- Upright at the top of a robot's inner frame. It holds the head and steadies the torso shell. One per robot, 100 a year.
- Datum: the flat top of the frame's shoulder bar, steel square tube 40 wide with a 3 mm wall.
- The head comes on a stem, 24.9 across and 50 long, whose shoulder must rest 157 mm above the datum. An M5 thread in the stem faces backward, 26 mm below that shoulder, and its screw comes from behind.
- A plate with a 30.4 mm hole slides down from above, and bears with slight play 119 to 122 mm up.
- Head: 2 kg, centre 265 mm up. A push of 100 N there is the design load.
- The head must lift off for repair.

The plate's hole sets the outside at 30 mm, and the frame it joins is welded steel. Standard S235 round tube with a 3 mm wall fits both. It is sawn to 157 mm and welded to the bar.

At the weld, 100 N × 265 mm over a section modulus of 1,565 mm³ is 17 MPa, so stiffness and fit matter more than strength. The tube's own 24 mm bore is too rough and too small for the stem. Its top is reamed to 25 mm for 54 mm, which leaves 4 mm free under the stem, so that the head rests on its shoulder. The wall there is still 2.5 mm.

One 5.5 mm hole, 131 mm up and through the rear wall only, passes the screw that stops the head from turning or lifting.

The part in FreeCAD (millimetres):

```python
"""Neck tube. Its top is reamed for the head's stem."""

import FreeCAD as App
import Part
from FreeCAD import Vector

SHOULDER = Vector(8, 214, 1085)
MAST = 40
MAST_TOP = SHOULDER.z - MAST / 2
NECK_TUBE_D, NECK_TUBE_WALL, NECK_BORE, NECK_TUBE_TOP, NECK_SCREW_Z = 30, 3, (25, 54), 1262, 1236
CLEAR = {3: 3.4, 4: 4.5, 5: 5.5, 6: 6.6, 8: 9}  # clearance holes to ISO 273


def lathed(profile):
    """A solid of revolution about z, from (diameter, z) corners."""
    points = [Vector(d / 2, 0, z) for d, z in profile]
    face = Part.Face(Part.makePolygon(points + points[:1]))
    return face.revolve(Vector(0, 0, 0), Vector(0, 0, 1), 360)


NECK_TUBE_AT = MAST_TOP + MAST

(bore, depth), length = NECK_BORE, NECK_TUBE_TOP - NECK_TUBE_AT
tube = Part.makeCylinder(NECK_TUBE_D / 2, length)
tube = tube.cut(Part.makeCylinder(NECK_TUBE_D / 2 - NECK_TUBE_WALL, length))
tube = tube.cut(lathed([(0, length), (bore, length), (bore, length - depth), (0, length - depth - 0.3 * bore)]))
screw_at = Vector(-NECK_TUBE_D / 2 - 5, 0, NECK_SCREW_Z - NECK_TUBE_AT)
tube = tube.cut(Part.makeCylinder(CLEAR[5] / 2, 10, screw_at, Vector(1, 0, 0)))

result = tube.removeSplitter()
Part.show(result)
```
